- Guides and carries one side of a drone's slide-in battery: 4.72 kg, 86 wide, 240 long. Its lower edges are bevelled 9 mm at 45°, its upper ones only 4. Its nose is bevelled 3 mm all round.
- Datum: the battery's centre plane (x), the bulkhead face that its nose meets (y = 0) and its underside (z = 0). This is the rail on the −x side.
- It stands on two frame members whose tops are at z = −3. Each has an M3 thread at x = −37.5, at y = 51 and y = 230.
- The front member also has an upright face at x = −45, from y = 29 to 59, with a 4.2 mm radius at its foot. A screw tip may show there at y = 52, z = 9.
- A hoop at y = 181.5 to 196.5 leaves room out to x = −45, up to z = 18. Its upper bar is at z = 138.5, 0.5 mm over the battery's top.
- The battery enters from y = 235.5, by hand and often without looking. A foam seal round its way in lies against the rail's end, which backs it.
- Hard touchdown: 3 g, so 70 N on this rail.
- Wet hands, some spray. 100 a year.

The battery has to find its way in by feel and then sit without rattling. I make the rail 235 mm long, with a 45° face under the battery's bevel. That face centres it while a flat beside it carries the weight, and a battery put in upside down, with its small bevels, rides up 4.7 mm, more than the hoop leaves over it, and doesn't fit.

Side play is 0.3 mm on each side. Over the last 14 mm the channel flares 2.5 mm outward and 1.5 down as a lead-in, and the outside steps out with it, so the side wall stays at least 1.5 mm thick.

The 3 mm floor takes two countersunk M3 screws, with their heads 0.4 mm below the battery's underside. The rear one sits in the flare, where the floor is only some 2 mm thick and the head stands up to 0.8 mm above it; the bevel on the battery's nose rides over that. The outer lower edge is chamfered 4.4 mm to clear the radius at the upright's foot, and a 5 mm opening in the side wall clears the screw tip.

It is sintered in PA12, which slides well against a plastic battery case. At 100 a year a mould for a flared channel wouldn't pay.

The part in FreeCAD (millimetres):

```python
"""Left rail. The origin is on the battery's centre plane, 44 behind the bulkhead's face (toward the battery's way in) and 264 below the battery's underside."""

import FreeCAD as App
import Part
from FreeCAD import Vector

WALL = 1.5
HULL = [  # y, half width at the belt, half width at the top, bottom, belt, top, radius of the top edge
    (-196, 59, 57, 298, 400, 455, 4), (-170, 59, 57, 273, 400, 455, 4), (-140, 59, 57, 266, 400, 455, 4),
    (-95, 60.5, 58, 256, 395, 455, 4), (-50, 62.5, 59, 243, 388, 454, 5), (-15, 66, 58, 243, 378, 446, 9),
    (60, 73, 60, 243, 368, 433, 13), (140, 77, 60, 243, 358, 418, 14), (196, 73, 54, 243, 352, 410, 14)]
TAIL_Y = HULL[-1][0]
BAY_SEAL_T = 3
RAIL_Z = 261
UPSTAND_X = 45
BULKHEAD_Y = -44
BAY_SEAL_Y = TAIL_Y - WALL - BAY_SEAL_T
KEEL_SCREWS = [(8, 273), (-8, 304)]
BATTERY = (86, 240, 138)
BATTERY_EDGES = (9, 4)
BATTERY_Z = 264
RAIL_X, RAIL_SCREWS, RAIL_HEAD_Z = 37.5, (7, 186), BATTERY_Z - 0.4
RAIL_IN, RAIL_TOP, RAIL_PLAY, RAIL_FLARE = 28, 280, 0.3, (14, 2.5, 1.5)  # flare: length, outward, downward
CLEAR = {2.5: 2.9, 3: 3.4, 4: 4.5, 5: 5.5}
X = Vector(1, 0, 0)
Z = Vector(0, 0, 1)


def outline(y, points):
    """A closed wire through the points (x, z) at y."""
    corners = [Vector(x, y, z) for x, z in points]
    return Part.makePolygon(corners + corners[:1])


def drilled(at, d, depth, countersink):
    """A hole down from at, as the drill leaves it: point and countersink."""
    r, sunk = d / 2, countersink / 2
    profile = [(0, -1.5), (sunk + 0.6, -1.5), (sunk + 0.6, -0.6), (r, sunk - r), (r, depth), (0, depth + 0.6 * r)]
    wire = outline(at.y, [(at.x - radius, at.z - deep) for radius, deep in profile])
    return Part.Face(wire).revolve(at, Z, 360)


def bay_section(y, wider=0, lower=0):
    """The room that a rail leaves the battery."""
    side, floor, bevel = BATTERY[0] / 2 + RAIL_PLAY + wider, BATTERY_Z - lower, BATTERY_EDGES[0]
    return outline(y, [(0, floor), (side - bevel, floor), (side, floor + bevel), (side, RAIL_TOP + 5), (0, RAIL_TOP + 5)])


def make_right_rail():
    (long, wider, lower), back, end = RAIL_FLARE, UPSTAND_X - 0.2, BAY_SEAL_Y - 0.1
    start = BULKHEAD_Y + 0.5
    section = outline(start, [(RAIL_IN, RAIL_Z), (back - 4.4, RAIL_Z), (back, RAIL_Z + 4.4), (back, RAIL_TOP), (RAIL_IN, RAIL_TOP)])
    rail = Part.Face(section).extrude(Vector(0, end - start, 0))
    block = Part.makeBox(back + wider - RAIL_IN, long + 2, RAIL_TOP - RAIL_Z, Vector(RAIL_IN, end - long - 2, RAIL_Z))
    rail = rail.fuse(block).removeSplitter()

    bay = Part.makeLoft([bay_section(BULKHEAD_Y), bay_section(end - long), bay_section(end, wider, lower)], True, True)
    rail = rail.cut(bay)

    for y in RAIL_SCREWS:
        rail = rail.cut(drilled(Vector(RAIL_X, y, RAIL_HEAD_Z), CLEAR[3], 5, countersink=6.7))
    for y in RAIL_SCREWS:
        rail = rail.cut(Part.makeCylinder(7.4 / 2, 12 - 0.3, Vector(RAIL_X, y, RAIL_HEAD_Z + 0.3), Z))
    rail = rail.cut(Part.makeCylinder(5 / 2, 3, Vector(UPSTAND_X, *KEEL_SCREWS[0]), -X))  # room for the screw's tip
    return rail.removeSplitter()


result = make_right_rail().mirror(Vector(0, 0, 0), X)
Part.show(result)
```
